Please design the rod between a gripper's piston and the fork that works its jaws. Zero is the rod's lower shoulder.

Below zero: a clamped disc 1.5 mm thick with a 5.1 mm hole, then the piston's M5 thread, 7.9 mm deep. Above: the fork's socket, 7 mm wide and 2.5 mm deep, whose floor lies at 25.4 mm, followed by 6.5 mm of M5 thread.

In the lowest working position a lip seal (8 × 12 × 2, lips 7.6 mm when free) sits at 16.1 to 18.1 mm and an 8 H7 bronze bush at 18.1 to 22.1 mm. From there the rod rises 12.6 mm and can drop 0.3 mm. It is pushed through the seal from below, upper end first, and must not cut it.

Force: 251 N push and 212 N pull at 8 bar, in greased, possibly damp air. Both joints are tightened to 2.5 N m, and the fork's is undone at each seal change. We build 5,000 a year.

Seal and bush need a smooth, hard, rust-resistant surface, so the rod is 420 stainless from bar that is already quenched and tempered. Both ends are turned, then the running surface is ground to 7.96 mm, 0.04 mm under the bush.

The upper end drops to a 6.98 mm neck that fits the fork's socket. A 30° taper leads up to full diameter. Neck and spanner flats, 6 mm apart, both lie inside the free seal's 7.6 mm lips, so neither touches them on the way in. The corner where the taper meets the running surface does, and grinding leaves it sharp, so it must be polished round before the rod goes in.

Each end has an M5 stud with a 3.8 mm relief at the shoulder, which lets the shoulder seat fully. The relief is the weakest section. Tightening to 2.5 N m gives about 2,500 / (0.2 × 5) = 2,500 N, or 220 MPa there. About 1.3 N m of the torque also twists the relief: 16 × 1,300 / (π × 3.8³) = 120 MPa of shear. Together that makes √(220² + 3 × 120²) = 300 MPa, and tempered 420 yields at 500 MPa or more, so the relief holds. The 212 N pull is small beside that preload, so the joints stay closed.

The flats serve only to tighten the rod into the piston; the fork's socket then covers all but 0.1 mm of them. At a seal change the fork is held and the piston turned, which loads both joints alike. The piston's thread therefore needs high-strength locker and the fork's low-strength, so that the fork's joint lets go first.

CAD program (CadQuery, mm):

```python
"""Piston rod. z = 0 is the shoulder that clamps the retainer."""

from math import radians, tan
import cadquery as cq

M5 = (5, 0.8)
BREAK = 0.2
CLIP_Z = 1.5
LEAD_ANGLE = 30
BUSH_BORE = 8
PIVOT_Z = 66
CAM_ANGLE = 40
CAM_ARM = 6.2
SWING = 90
STROKE = 12.85
OPENING = CAM_ARM * (tan(radians(CAM_ANGLE)) + tan(radians(SWING - CAM_ANGLE)))
OVERTRAVEL = STROKE - OPENING
ROLLER_Z = PIVOT_Z - CAM_ARM * tan(radians(CAM_ANGLE))
BRIDGE_H = 9
FORK_PIN_H = 16
FORK_Z = ROLLER_Z - FORK_PIN_H
PILOT_D, PILOT_DEPTH = 7, 2.5  # the rod's neck bears on the floor of this socket
CLIP_T = 1
CAP_Z = CLIP_Z + CLIP_T
CAP_H = 5.5
BUFFER_H = 2
PISTON_Z = CAP_Z + CAP_H + BUFFER_H + OVERTRAVEL
PISTON_H = 8
MAGNET_H = 2
PISTON_HUB_H = MAGNET_H + 0.15
PISTON_TOP = PISTON_H + PISTON_HUB_H
RETAINER_T = 1.5
ROD_Z = PISTON_Z + PISTON_TOP + RETAINER_T
ROD_D, ROD_L = BUSH_BORE - 0.04, FORK_Z + PILOT_DEPTH - ROD_Z
ROD_STUD_L, FORK_STUD_L, ROD_RELIEF_D, ROD_RELIEF_W, ROD_TIP = 8.2, BRIDGE_H - PILOT_DEPTH, 3.8, 1.5, 0.5
NECK_D, NECK_L, FLATS, FLATS_L = PILOT_D - 0.02, 2.8, 6, 2.6  # neck and spanner flats pass inside the rod seal's lip


def lead(step):
    """The length of a lead-in that a seal passes."""
    return step / tan(radians(LEAD_ANGLE))


neck_z, taper = ROD_L - NECK_L, lead((ROD_D - NECK_D) / 2)
profile = [
    # stud for the piston
    (0, -ROD_STUD_L),
    (M5[0] / 2 - ROD_TIP, -ROD_STUD_L),
    (M5[0] / 2, -ROD_STUD_L + ROD_TIP),
    (M5[0] / 2, -ROD_RELIEF_W),
    (ROD_RELIEF_D / 2, -ROD_RELIEF_W),
    (ROD_RELIEF_D / 2, 0),
    # rod and neck
    (ROD_D / 2, 0),
    (ROD_D / 2, neck_z - taper),
    (NECK_D / 2, neck_z),
    (NECK_D / 2, ROD_L - BREAK),
    (NECK_D / 2 - BREAK, ROD_L),
    # stud for the fork
    (ROD_RELIEF_D / 2, ROD_L),
    (ROD_RELIEF_D / 2, ROD_L + ROD_RELIEF_W),
    (M5[0] / 2, ROD_L + ROD_RELIEF_W),
    (M5[0] / 2, ROD_L + FORK_STUD_L - ROD_TIP),
    (M5[0] / 2 - ROD_TIP, ROD_L + FORK_STUD_L),
    (0, ROD_L + FORK_STUD_L),
]
rod = cq.Workplane("XZ").polyline(profile).close().revolve(360, (0, 0), (0, 1))

# spanner flats
flats = (
    cq.Workplane("XY", origin=(0, 0, ROD_L - FLATS_L))
    .rarray(1, FLATS + ROD_D, 1, 2)
    .rect(ROD_D, ROD_D)
    .extrude(FLATS_L)
)

result = rod.cut(flats)
```
